Design the tyre for a 1.5 kg indoor robot car whose axles run 34 mm above the floor; 8,000 are needed a year. The rim is 26 mm wide, with a 2.2 mm flange at each edge, 52 mm across outside and 51.2 mm inside, and a 49.2 mm seat between them; against each flange stand two opposite ribs, 3 mm wide, 2 mm long and 0.9 mm high, and a foam ring of 62.2 mm outside diameter and 17 mm width sits in the middle of the seat. A wheel carries up to 35 N when somebody leans on the car, a stalled motor puts 0.35 N m through it, and the floor may be freshly mopped.

Grip on smooth floors and a fit without glue both point to natural rubber. The beads are moulded to 47.2 mm and sit stretched by 4% on the 49.2 mm seat. To get there they stretch about 10% over the flange, which rubber takes easily. Dry, that stretch should hold about 0.7 N m, twice the stall torque; this is still to be tested. Water could spoil the friction, so each bead has two notches that fit over the rim's ribs.

Under the tread the wall is 1.8 mm, and it clears the foam by 0.1 mm, so the foam carries the load. The tread is 1 mm deep and repeats 24 times, with R4 shoulders.

The hollow between the beads is an undercut. The tyre is therefore moulded round a core ring and stripped off it, while four outer segments draw back from the tread.

The part in CadQuery (millimetres):

```python
"""Tyre. The axle is the z axis and the outer face lies at z = 0, so DOWN here points along the axle into the car, not at the floor."""

import cadquery as cq

SIDES = (-1, 1)  # left, right
DOWN = (0, 0, -1)
REARWARD = (1, 0, 0)
TYRE_R, WHEEL_W = 34, 26
TREAD_PITCHES, TREAD_DEPTH, SHOULDER_R, TYRE_WALL = 24, 1, 4, 1.8
RIM_R = 26
RIM_SEAT_R = 24.6
RIM_FLANGE = 2.2
BEAD_R, BEAD_W = RIM_SEAT_R - 1, 2  # as moulded: stretched 4% onto its seat, it grips with about 0.7 N m
BEAD_KEY_W, BEAD_KEY_R = 3, 25.5


def turned(half, shoulder_r):
    """A solid of revolution about z from the corners (r, z) of its outer half, with rounded shoulders."""
    corners = half + [(r, -WHEEL_W - z) for r, z in reversed(half)]
    profile = cq.Sketch().polygon(corners + corners[:1]).vertices(">X").fillet(shoulder_r)
    return cq.Workplane("XZ").placeSketch(profile).revolve(360, (0, 0, 0), (0, 1, 0))


def bead_keys(z):
    """Two ribs on each bead seat, in notches of the bead, carry the torque in the wet."""
    inner, outer = BEAD_KEY_W / 2 + 0.3, BEAD_KEY_W / 2 - 0.2
    key = [(BEAD_R - 0.3, inner), (BEAD_KEY_R, outer), (BEAD_KEY_R, -outer), (BEAD_R - 0.3, -inner)]
    keys = cq.Workplane("XY", origin=(0, 0, z))
    for s in SIDES:
        keys = keys.polyline([(s * x, y) for x, y in key]).close()
    return keys.extrude(BEAD_W)


def tyre_hollow():
    """The room inside the tyre, from the beads outward."""
    wall_r, bead = TYRE_R - TREAD_DEPTH - TYRE_WALL, RIM_FLANGE + BEAD_W
    half = [(BEAD_R - 1, -bead), (RIM_R + 1.4, -bead), (RIM_R + 1.9, -RIM_FLANGE), (wall_r, -RIM_FLANGE)]
    return turned(half, SHOULDER_R - TYRE_WALL)


def tread_blocks():
    """One pitch of the tread: x across the tyre, y along its circumference."""
    # The middle ribs run along the circumference, with a step halfway
    hook = [(12.4, 3.4), (7.3, 3.4), (6.1, 2.2), (6.1, -2.2), (7.3, -3.4), (12.4, -3.4), (12.4, -1.2), (8.1, -1.2), (8.1, 1.2), (12.4, 1.2)]
    angle = [(5.1, -3.6), (5.1, 3.6), (0.3, 3.6), (0.3, 2.1), (3.6, 2.1), (3.6, -3.6)]
    step = [(-2.4, 4), (-2.4, -0.7), (0.9, -0.7), (0.9, -4), (2.4, -4), (2.4, 0.7), (-0.9, 0.7), (-0.9, 4)]
    return [[(s * x, s * y) for x, y in shape] for shape in (hook, angle) for s in SIDES] + [step]


groove_r = TYRE_R - TREAD_DEPTH
wall = [(BEAD_R, -RIM_FLANGE), (RIM_R, -RIM_FLANGE), (RIM_R, -0.3), (RIM_R + 1, -0.3), (RIM_R + 1.3, 0), (groove_r, 0)]
crown = turned([(25, 0), (TYRE_R, 0)], SHOULDER_R)
root = cq.Plane(origin=(TYRE_R - 4.5, 0, -WHEEL_W / 2), xDir=DOWN, normal=REARWARD)
ribs = cq.Workplane(root)
for block in tread_blocks():
    ribs = ribs.polyline(block).close()
ribs = ribs.extrude(5).rotate((0, 0, 0), (0, 0, 1), 180 / TREAD_PITCHES).intersect(crown)
tread = (
    cq.Workplane("XY")
    .polarArray(0, 0, 360, TREAD_PITCHES)
    .eachpoint(lambda loc: ribs.val().moved(loc))
)

tyre = turned(wall, SHOULDER_R).union(tread).cut(tyre_hollow())
for z in (-RIM_FLANGE - BEAD_W, RIM_FLANGE - WHEEL_W):
    tyre = tyre.cut(bead_keys(z))

result = tyre
```
